- Lid of the electronics compartment on the side of a robot's cast frame.
- It also carries six push buttons, one for each joint's brake, which service staff press from outside. They must be easy to tell apart and hard to press two at a time.
- Compartment rim: 206 × 290 mm outside, corners rounded to 30 mm, 18 mm wide, machined flat. It can be tapped anywhere.
- A 1 mm rubber gasket lies between.
- Buttons: 16 mm thread, 18 mm head, nut 18 mm across flats, 33 mm deep with their tabs. The circuit boards lie about 110 mm below the rim.
- Rock dust and splashed water outside; opened only for service.
- One per robot, 1,500 a year.

Nothing here needs depth: the buttons reach 33 mm in, and the boards lie far below. A flat plate will do, laser cut from S235 and powder coated, with no forming tool.

I make it 3 mm thick, so that it presses on the gasket between screws 112 mm apart and doesn't give when a button is pushed. Its outline follows the rim, with the same 30 mm corners, so no edge stands proud. Eight M6 screws, three along each long side and one in the middle of each short side, run 9 mm in from the edge, in the middle of the 18 mm rim.

Without a screw on the short sides, the gasket wouldn't seal there. Across them the screws would stand 188 mm apart: at 0.2 MPa on the gasket, the 18 mm strip of cover over the rim would bow by 1.4 mm, against 0.17 mm on the long sides. With one in the middle, the rim runs 109 mm from screw to screw round each corner, and the strip bows by about 0.16 mm. I ask the gasket's designer for two 6.6 mm holes to match, and the frame's designer for two M6 threads in the rim, 14 mm deep.

The buttons stand in one row near the top, in the order of the joints, so a joint is found by counting. At 26 mm apart their heads leave 8 mm between them, and the nuts behind can still be turned. Their holes are 16.2 mm, a close fit, so each button's own seal covers the gap. They are plugged while the cover is coated: 0.1 mm of powder on the wall would leave 16.0 mm, and no play for the 16 mm thread.

Without numbers, nothing would show from which end to count, and the wrong brake can let the arm fall. So the figures 1 to 6, 8 mm high, are printed on the coating below the buttons, with 1 on the left as seen from outside. They are in black two-part ink, which cures hard and stands wiping, and are printed before the buttons go in, while the face is still flat.

The model, in CadQuery:

```python
"""Board cover."""

import cadquery as cq


def grid(xs, ys):
    return tuple((x, y) for x in xs for y in ys)


CLEARANCE = {3: 3.4, 4: 4.5, 5: 5.5, 6: 6.6, 8: 9, 10: 11, 12: 13.5, 16: 17.5, 20: 22, 24: 26}
BOX_W = 206
BOX_H = 290
BOX_BOLTS = grid((-94, 94), (-112, 0, 112)) + grid((0,), (-136, 136))
BUTTONS, BUTTON_HOLE = grid(range(-65, 66, 26), (108,)), 16.2  # brake release, axes 1 to 6; their figures are printed 18 mm below their centres

result = (
    cq.Workplane("XY")
    .box(BOX_W, BOX_H, 3, centered=(True, True, False))
    .edges("|Z")
    .fillet(30)
    .faces(">Z")
    .workplane(origin=(0, 0, 3))
    .pushPoints(BOX_BOLTS)
    .hole(CLEARANCE[6])
    .faces(">Z")
    .workplane(origin=(0, 0, 3))
    .pushPoints(BUTTONS)
    .hole(BUTTON_HOLE)
)
```
